- Joins a wooden tail to the link that lifts it, inside a mechanical bird.
- Datum: the tail's pivot; x runs back along the tail, y up at right angles to it.
- Pivot: a fixed bronze sleeve, 6.9 outside, with a 10 mm collar at one side.
- Link: hangs on an M2 shoulder screw 36 from the pivot, at 144 degrees from x. No room for a nut.
- Tail: a slot 2.1 wide, open below, from x 13 to 28, its roof at y -3.5. Solid wood begins at x 15.
- Passage through the body: 3.4 wide, leading forward through (-15, 2), where it is 10 high, and widening from there to 11.6; beyond about 23 from the pivot it opens into a cavity.
- Swing 5 degrees, and 4 more each way by hand.
- Link pull 5 N at most. 200 a year.

Everything lies in one plane 3.4 wide, so a flat plate does it: 2 mm brass C260, laser-cut, with 0.7 free on each side. Only the two holes need a jig: the boss is reamed 7 to turn on the sleeve, and the eye is tapped M2, which does away with the nut.

A straight arm to the eye would run into the passage's roof. This one goes forward to a knee at (-15, 2) and then climbs. It is 6 wide at the knee, which leaves 2 mm above and below; 6.5 degrees from mid-swing use 1.7 of that. The passage's mouth is tighter: an eye 7 across would make the arm 6.5 wide there, which leaves 2.5 above it, and 6.5 degrees use all of that. A hand that presses the tail right down would bring the arm against the wood. So the eye is 6 across and the arm stays 6 wide from knee to eye, which leaves 0.2 at the mouth.

Behind the pivot a tang 6 deep drops under the slot's roof and runs to x 26, so 11 mm of it is glued in wood. At 5 N the arm carries at most 5 × 36 = 180 N mm. A 6 by 2 section sees 15 MPa from that, so room and glue area set the widths.

The part in build123d (millimetres):

```python
"""Tail arm."""

import math
from build123d import *

def polar(r, angle, at=(0, 0)):
    return (at[0] + r * math.cos(math.radians(angle)), at[1] + r * math.sin(math.radians(angle)))


def bearing(a, b):
    return math.degrees(math.atan2(b[1] - a[1], b[0] - a[0]))


LEVER_T = 2
TAIL_TILT = 20
TANG_END = 26
TANG_TOP = -3.5
TANG_W = 6
BUSH_D = 7
BOSS_R = 5
EYE_R = 3  # at 3.5 the arm would meet the wood at the passage's mouth
LINK_R = 3
SCREW_THREAD = 2
TAIL_ARM = 36
TAIL_ARM_ANGLE = 164
ARM_KNEE, ARM_EYE, TANG_KNEE = (-15, 2), polar(TAIL_ARM, TAIL_ARM_ANGLE - TAIL_TILT), (10, TANG_TOP - TANG_W / 2)
UP = (Align.CENTER, Align.CENTER, Align.MIN)


def bar(a, b, ra, rb):
    """Two round ends and the tangents between them."""
    way, spread = bearing(a, b), math.degrees(math.acos((ra - rb) / math.dist(a, b)))
    with BuildSketch() as outline:
        with BuildLine():
            first = ThreePointArc(polar(ra, way + spread, a), polar(-ra, way, a), polar(ra, way - spread, a))
            second = ThreePointArc(polar(rb, way - spread, b), polar(rb, way, b), polar(rb, way + spread, b))
            Line(first @ 1, second @ 0)
            Line(second @ 1, first @ 0)
        make_face()
    return outline.sketch


def tail_arm_outline():
    blades = [bar((0, 0), ARM_KNEE, BOSS_R, LINK_R), bar(ARM_KNEE, ARM_EYE, LINK_R, EYE_R), bar((0, 0), TANG_KNEE, BOSS_R, TANG_W / 2),
              bar(TANG_KNEE, (TANG_END - TANG_W / 2, TANG_KNEE[1]), TANG_W / 2, TANG_W / 2)]
    with BuildSketch() as outline:
        add(blades)
    return outline.sketch


outline = tail_arm_outline()
thickness = LEVER_T
holes = [((0, 0), BUSH_D), (ARM_EYE, SCREW_THREAD)]

with BuildPart() as piece:
    extrude(outline, amount=thickness, dir=(0, 0, 1))
    for at, d in holes:
        with Locations(at):
            Cylinder(d / 2, thickness, align=UP, mode=Mode.SUBTRACT)

result = piece.part
```
